A transformer core needs a yoke that closes its magnetic circuit once the coil is in place. Take the datum at the centre of the joint face, with x across, z up and the front face at y = −32.5.

- It lies on three legs, 20, 40 and 20 mm wide, that span 120 mm and are 65 mm deep, with 20 mm gaps between them.
- The centre leg delivers 3.44 mWb peak at 50 Hz, half to each side.
- Both ends are welded to the outer legs; no bead may stand proud.
- An earth rivet, 6.2 to 6.3 mm over its hard straight knurl, is pressed 13.3 mm in from the front at x = −50, z = 10. It must resist a 240 N pull.
- An 80 × 30 mm label sticks to the top.

Production is 20,000 a year.

Half the flux, 1.72 mWb, turns sideways through the yoke. A height of 20 mm over a 65 mm stack at 95% fill gives 12.35 cm² and 1.39 T, so the yoke works no harder than the centre leg.

It is built from 0.5 mm leaves of M400-50A, blanked and interlocked, because a solid bar would carry large eddy currents. The 20 × 120 mm leaf is also what remains between two E-shaped leaves cut tip to tip, so it needs almost no extra strip.

The rivet hole is 6.1 mm. The knurl bites 0.05 to 0.1 mm a side into the leaves; its hold against 240 N has to be tested. The outline is symmetrical, so a second hole at x = +50 stays empty. Each lower corner has half of a 1 mm deep groove, with a lip that melts into the seam and stays 0.2 mm inside the side face.

CAD program (OpenSCAD, mm):

```openscad
// I stack. The origin is the centre of the whole core, 30 mm below the centre of the joint face.

$fn = 96;

CORE_W = 120;
STACK = 65;
LEG = CORE_W / 6;
WINDOW_H = CORE_W / 2;
CORE_H = WINDOW_H + 2 * LEG;
CORE_HOLE = 6.1;
HOLE_X = (CORE_W - LEG) / 2;
HOLE_Z = (CORE_H - LEG) / 2;
SEAM_R = 7;
SEAM_DEPTH = 1;
BEAD_R = 4;  // an even bead, without its end crater

module core_profile() {
    difference() {
        translate([-CORE_W / 2, WINDOW_H / 2])
            square([CORE_W, LEG]);

        for (side = [-1, 1]) {
            // a shallow groove at each side holds the lip that is melted into the seam
            difference() {
                translate([side * (CORE_W / 2 + SEAM_R - SEAM_DEPTH), WINDOW_H / 2])
                    circle(SEAM_R);
                translate([side * (CORE_W / 2 - BEAD_R - 0.2), WINDOW_H / 2])
                    circle(BEAD_R);
            }

            translate([side * HOLE_X, HOLE_Z])
                circle(d = CORE_HOLE);
        }
    }
}

// 0.5 leaves with interlocks, drawn as one solid
rotate([90, 0, 0])
    linear_extrude(STACK, center = true)
        core_profile();
```
